- A front link in the lower tier of a knee linkage that keeps a lifted shelf level.
- It joins two parallel hinge axes, 85 apart. At each it straddles a 20 mm wide eye of 16 mm outside radius.
- Pins are 20 mm. The link turns on them in flanged dry bushes: 23 outside, 10 long, flange 30 across and 1.5 thick, with a 1.5 radius under the flange.
- Side play at each flange: 0.2.
- At the upper hinge another link straddles this one, with 43.8 free between its flanges.
- Swing: 25 to 51 degrees from level.
- Force along the link: 6.8 kN, pull or push.
- Dusty warehouse, no greasing.
- Needed: 4,000 a year.

Two cheeks joined by a web let each pin be held on both sides of its neighbour's eye. I cast the link in ductile iron as one piece, because a welded pair of cheeks would need straightening before reaming. All seats are reamed in line.

The gap is 20 + 2 x (1.5 + 0.2) = 23.4 mm. With 10 mm cheeks the link is 43.4 mm wide, so it fits inside the outer link with 0.2 mm a side.

The eyes are 32 mm across. Round the 23 mm seat the two cheeks leave about 173 mm² of iron, so 6.8 kN gives 39 MPa. The bars between are 22 mm high and stand 0.6 mm back from the eye faces, so the cutter touches only the eyes.

The web is 22 x 10 mm and stays 9 mm clear of the nearer eye. Each seat has a 1.7 mm chamfer at its inner mouth to clear the radius under the bush's flange. Zinc plating protects the rest.

The part in CadQuery (millimetres):

```python
"""Lower link."""

import math
import cadquery as cq

LEAD, ROOT_R = 0.5, 2  # chamfer at the mouth of a bore; least radius in a casting's corners
LINK_L = 85
BUSH_D, BUSH_FLANGE, EYE_R, EYE_W, CHEEK, END_PLAY, STOCK = 23, 1.5, 16, 20, 10, 0.2, 1.5
BUSH_LEAD = 1.7
LINK_WAIST = 11
LOWER_GAP = EYE_W + 2 * (BUSH_FLANGE + END_PLAY)
SIDES = (1, -1)
DRAFT = 1.5


def dogbone(x0, x1, waist, radius=10):
    """Two eyes and the bar between them, seen from the side."""
    reach = math.sqrt((EYE_R + radius) ** 2 - (waist + radius) ** 2)
    u, v = (c * EYE_R / (EYE_R + radius) for c in (reach, waist + radius))
    return (
        cq.Workplane("XZ")
        .moveTo(x0 + reach, waist)
        .lineTo(x1 - reach, waist)
        .tangentArcPoint((x1 - u, v), relative=False)
        .threePointArc((x1 + EYE_R, 0), (x1 - u, -v))
        .tangentArcPoint((x1 - reach, -waist), relative=False)
        .lineTo(x0 + reach, -waist)
        .tangentArcPoint((x0 + u, -v), relative=False)
        .threePointArc((x0 - EYE_R, 0), (x0 + u, v))
        .tangentArcPoint((x0 + reach, waist), relative=False)
        .close()
    )


def bar_outline(x0, x1, y0, y1, inset=0):
    """The bar from above, its long sides drawn in by inset."""
    pad, sunk = EYE_R + 1, 0.6
    shift = inset * math.tan(math.atan2(STOCK + sunk, 2) / 2)

    def edge(y, s):
        proud, low = y + s * (STOCK - inset), y - s * (sunk + inset)
        return [
            (x0 - 20, proud),
            (x0 + pad - 2 - shift, proud),
            (x0 + pad - shift, low),
            (x1 - pad + shift, low),
            (x1 - pad + 2 + shift, proud),
            (x1 + 20, proud),
        ]

    return edge(y0, -1) + edge(y1, 1)[::-1]


def padded_bar(x0, x1, y0, y1, waist):
    """A cast bar whose eyes stand proud of it, with stock beyond the faces y0 and y1."""
    height = EYE_R + 1
    inset = height * math.tan(math.radians(DRAFT))
    parting = bar_outline(x0, x1, y0, y1)
    above = cq.Workplane("XY").polyline(parting).close().extrude(height, taper=DRAFT)
    below = (
        cq.Workplane("XY")
        .polyline(parting)
        .close()
        .workplane(offset=-height)
        .polyline(bar_outline(x0, x1, y0, y1, inset))
        .close()
        .loft()
    )
    return above.union(below).intersect(dogbone(x0, x1, waist).extrude(-50))


def link_casting(gap, waist=LINK_WAIST):
    """Two cheeks and a web; x runs from the knee to the other eye."""
    cheek = padded_bar(0, LINK_L, gap / 2, gap / 2 + CHEEK, waist)
    web = cq.Workplane("XY").box(22, gap + 6, 10).edges("|Y").fillet(4.5).translate((49, 0, 0))
    roots = cq.selectors.BoxSelector((37, gap / 2, -6), (61, gap / 2 + 1, 6)) + cq.selectors.BoxSelector(
        (37, -gap / 2 - 1, -6), (61, -gap / 2, 6)
    )
    return cheek.union(cheek.mirror("XZ")).union(web).edges(roots).fillet(ROOT_R)


def cheek_stock(gap):
    between = cq.Workplane("XY").pushPoints([(0, 0), (LINK_L, 0)]).box(38, gap, 40)
    outside = (
        cq.Workplane("XY")
        .pushPoints([(x, s * (gap / 2 + CHEEK + 2.5)) for x in (0, LINK_L) for s in SIDES])
        .box(38, 5, 40)
    )
    return between.union(outside)


def bush_seats(gap):
    """Through bores with a lead-in at their start and at their end."""
    r, start, end = BUSH_D / 2, gap / 2, gap / 2 + CHEEK
    seat = (
        cq.Workplane("XY")
        .polyline([
            (0, start),
            (r + BUSH_LEAD, start),
            (r, start + BUSH_LEAD),
            (r, end - LEAD),
            (r + LEAD, end),
            (0, end),
        ])
        .close()
        .revolve(360, (0, 0, 0), (0, 1, 0))
    )
    pair = seat.union(seat.mirror("XZ"))
    return pair.union(pair.translate((LINK_L, 0, 0)))


gap = LOWER_GAP

result = link_casting(gap).cut(cheek_stock(gap)).cut(bush_seats(gap))
```
